- Trips two slotted light sensors, at home and at the end of travel, on each of two linear axes. One design serves both.
- Datum: middle of the edge of a 12 thick moving plate. Two M3 threads there are 10 apart along the travel.
- Sensor slot: 5 wide, from 1.5 inside the edge's plane to 3.5 outside it; it opens 40 from the datum and is 11 deep.
- Sensors are 520 apart on one axis and 320 on the other; travel between trips must be 500 and 300.
- Speed 50 mm/s; a stray hand may knock it with 5 N.
- Indoor, dry.
- 240 a year.

Both axes ask the same of the blade: 520 - 500 and 320 - 300 each leave 20 mm, so its tip is 20 mm wide and either edge trips a sensor.

A flat laser-cut piece of stainless 304 does the job without a fold or a coating. At 2 mm thick it runs in the middle of the 5 mm slot with 1.5 mm on each side. It reaches 49 mm from the screws' line, so it dips 9 mm into the slot and stays 2 mm off the bottom.

The stem is 12 mm wide. A 5 N knock at the tip, 43 mm beyond the plate, bends it by 5 x 43³ / (3 x 193,000 x 8) = 0.09 mm, far inside the clearance. The foot ends 0.5 mm short of the plate's far face, so nothing sticks out there.

The model, in FreeCAD:

```python
"""Sensor flag. Reaches from the moving plate's edge into the sensors' slots."""

import FreeCAD as App
import Part
from FreeCAD import Vector

CLEAR = {3: 3.4, 4: 4.5, 5: 5.5, 6: 6.6, 8: 9, 10: 11}


def both(a):
    return (-a, a)


FLAG_T = 2
FLAG_SCREW = 5
TOP_T = 12  # thickness of the moving plate


def outline(points):
    corners = [Vector(x, y, 0) for x, y in points]
    return Part.Face(Part.makePolygon(corners + corners[:1]))


half = [(10, -TOP_T / 2 + 0.5), (10, TOP_T / 2), (6, TOP_T / 2 + 4), (6, 38), (10, 40), (10, 49)]
flag = outline(half + [(-x, y) for x, y in half[::-1]]).extrude(Vector(0, 0, FLAG_T))
for x in both(FLAG_SCREW):
    flag = flag.cut(Part.makeCylinder(CLEAR[3] / 2, FLAG_T, Vector(x, 0, 0)))

result = flag
Part.show(result)
```
